A robot's forearm tube turns on a reducer, and we want a second bearing further along to steady it. This part carries that bearing from the reducer's fixed core. Datum is the core's front face; distances run forward.

The core has a 48.2 mm bore and eight M8 threads on a 77 mm circle. The reducer's hollow input shaft, 48 mm across, turns in that bore and ends 6 mm behind the datum. The bearing is 55 × 90 × 18 mm, from 56 to 74 mm. Its outer ring is locked in the turning tube, so the inner ring must not be held endwise. It puts up to 14 kN sideways on this part. A drive shaft of 27.8 mm runs through the middle. It has a 28 mm sealing land from 62 to 84 mm, where a 28 × 42 × 7 mm lip seal must keep grease on the reducer's side. The tube round it is at least 96 mm in bore up to the bearing's seat. 400 a year.

Stiffness decides this part, since a soft support would leave the load on the reducer. C45 steel, turned in one piece, gives a 62 mm neck with a 34 mm bore. 14 kN acting 53 mm ahead of the flange gives 742 N m and about 35 MPa, and the neck gives only about 0.012 mm: 0.005 mm in bending and 0.007 mm in shear, which counts in so short a neck.

The foot is a 92 mm flange, 12 mm thick, for the eight M8. A 5 mm spigot of 48.16 mm centres it in the core. Liquid gasket under the flange keeps grease from creeping out round the spigot.

The bearing seat is 54.98 mm, so the inner ring slides on. The neck stops 0.5 mm short of the ring, which leaves the tube alone to fix the bearing endwise.

The bore clears the shaft by about 3 mm all round. At the front it opens to 42 mm, 7 mm deep, for the lip seal, which lands on the shaft's sealing surface from 69 to 76 mm.

The model, in CadQuery:

```python
"""Snout. z runs forward along the drive shaft; the core's front face, the brief's datum, is at z = 290."""

import cadquery as cq

PILOT = 0.04  # a spigot is this much under its H7 bore
SLIP = 0.02  # the bearing's inner ring slides on
RUN = 0.1  # between the core's bore and the 48 mm input shaft, all round
SHORT = 0.5
CLEARANCE = {3: 3.4, 4: 4.5, 5: 5.5, 6: 6.6, 8: 9, 10: 11, 12: 13.5, 16: 17.5, 20: 22}
BEARINGS = {"6816": (80, 100, 10), "6011": (55, 90, 18), "6907": (35, 55, 10), "6305": (25, 62, 17), "6811": (55, 72, 9), "6900": (10, 22, 6), "6800": (10, 19, 5), "R1212": (12.7, 19.05, 3.97)}

TUBE_SEAL, J4_NOSE_X = (28, 42, 7), 290  # the lip seal, and the level of the core's front face
SUPPORT_X, SNOUT_FLANGE = (346, 364), (92, 12)
SNOUT_START = J4_NOSE_X - 5
SNOUT_END = SUPPORT_X[1] + 2
EASE = 1  # breaks the edges at both ends, on the outside and in the bore

spigot_r = (48 + 2 * RUN - PILOT) / 2
flange_r = SNOUT_FLANGE[0] / 2
flange_top = J4_NOSE_X + SNOUT_FLANGE[1]
shoulder_r, shoulder_z = 62 / 2, SUPPORT_X[0] - SHORT
seat_r = (BEARINGS["6011"][0] - SLIP) / 2
bore_r = 34 / 2
seal_r, seal_z = TUBE_SEAL[1] / 2, SNOUT_END - TUBE_SEAL[2]

# (r, z) up the outside, then back down the bore
outside = [
    (spigot_r - EASE, SNOUT_START),
    (spigot_r, SNOUT_START + EASE),
    (spigot_r, J4_NOSE_X),
    (flange_r, J4_NOSE_X),
    (flange_r, flange_top),
    (shoulder_r, flange_top),
    (shoulder_r, shoulder_z),
    (seat_r, shoulder_z),
    (seat_r, SNOUT_END - EASE),
    (seat_r - EASE, SNOUT_END),
]
bore = [
    (seal_r + EASE, SNOUT_END),
    (seal_r, SNOUT_END - EASE),
    (seal_r, seal_z),
    (bore_r, seal_z),
    (bore_r, SNOUT_START + EASE),
    (bore_r + EASE, SNOUT_START),
]

# Clearance holes for the eight M8 flange screws
screw_holes = (
    cq.Workplane("XY")
    .workplane(offset=J4_NOSE_X)
    .polarArray(38.5, 0, 360, 8)
    .circle(CLEARANCE[8] / 2)
    .extrude(SNOUT_FLANGE[1])
)

result = (
    cq.Workplane("XZ")
    .polyline(outside + bore)
    .close()
    .revolve(360, (0, 0, 0), (0, 1, 0))
    .cut(screw_holes)
)
```
